Each wheel of a 550 kg indoor robot hangs from a bracket under the chassis. This part is the bracket's top, which joins it to the chassis.

Datum: centre of the top face; x along travel, y outboard.

- Above: a flat steel pad, 136 (x) by 100 mm, with M8 threads at x ±48, y ±24. The screws go in from below.
- Below: a 12 mm upright, 136 mm wide, with its outer face at y = 50. Two 8 mm gussets, centred at x ±64, run inboard from it for 88 mm.
- Nothing may pass y = 50, where a wheel guard lies.
- Load: 2.7 kN upward at y = 114, as if two wheels carried the robot.
- Indoors, on dusty and sometimes damp screed.
- 480 a year.

The foot has to spread one wheel's load over four screws and give the upright and gussets something to be welded to. A flat plate does both, so I laser-cut it from S235, which welds readily, and coat it after welding.

It is 136 × 100 mm, the same as the pad, and 10 mm thick. Four 9 mm holes clear the M8 screws. A 13 mm screw head stays 5.5 mm from each gusset and 7.5 mm from the upright, so a key reaches it after welding.

The wheel pushes up 64 mm outside the plate's edge and tries to pull the inner screws out. Taken about that edge, each inner screw carries 2,700 × 64 / (2 × (74 + 26²/74)) = 1.04 kN, which is light work for an M8. The corners have a 2 mm radius.

The part in build123d (millimetres):

```python
"""Bracket foot. Its underside is z = 0; the brief's datum, the top face, is z = 10."""

from functools import cache
from build123d import *

CLEAR = {3: 3.4, 4: 4.5, 5: 5.5, 6: 6.6, 8: 9, 10: 11}


def span(length, middle=0):
    return (middle - length / 2, middle + length / 2)


def grid(xs, ys):
    return [(x, y) for x in xs for y in ys]


BRACKET_W = 136
BRACKET_L = 100
FOOT_T = 10
BRACKET_SCREWS = grid(span(96), span(48))
ADD, CUT, HOME, CENTRE = Mode.ADD, Mode.SUBTRACT, Location(), ((0, 0),)


def top(z):
    return Pos(0, 0, z)


def outline(points):
    """A sketch through corners (x, y), or (x, y, radius) where they are rounded."""
    with BuildSketch() as shape:
        Polygon(*[p[:2] for p in points], align=None)
        for x, y, radius in (p for p in points if len(p) > 2 and p[2]):
            fillet(shape.vertices().sort_by_distance((x, y, 0))[0], radius)
    return shape.sketch


def rectangle(xs, ys, radius=0):
    return [(xs[0], ys[0], radius), (xs[1], ys[0], radius), (xs[1], ys[1], radius), (xs[0], ys[1], radius)]


def prism(points, z0, z1, mode=ADD, on=HOME):
    extrude(on * top(z0) * outline(points), amount=z1 - z0, dir=Plane(on).z_dir, mode=mode)


def disc(d, z0, z1, points=CENTRE, on=HOME, mode=ADD):
    with Locations(*[on * Pos(x, y, (z0 + z1) / 2) for x, y in points]):
        Cylinder(d / 2, abs(z1 - z0), mode=mode)


def bore(d, z0, z1, points=CENTRE, on=HOME):
    disc(d, z0, z1, points, on, CUT)


def plate(points, t, holes=()):
    """A flat piece with holes [(diameter, places), ...]."""
    with BuildPart() as part:
        prism(points, 0, t)
        for d, places in holes:
            bore(d, 0, t, places)
    return part.part


@cache
def make_bracket_foot():
    return plate(rectangle(span(BRACKET_W), span(BRACKET_L), 2), FOOT_T, [(CLEAR[8], BRACKET_SCREWS)])


result = make_bracket_foot()
```
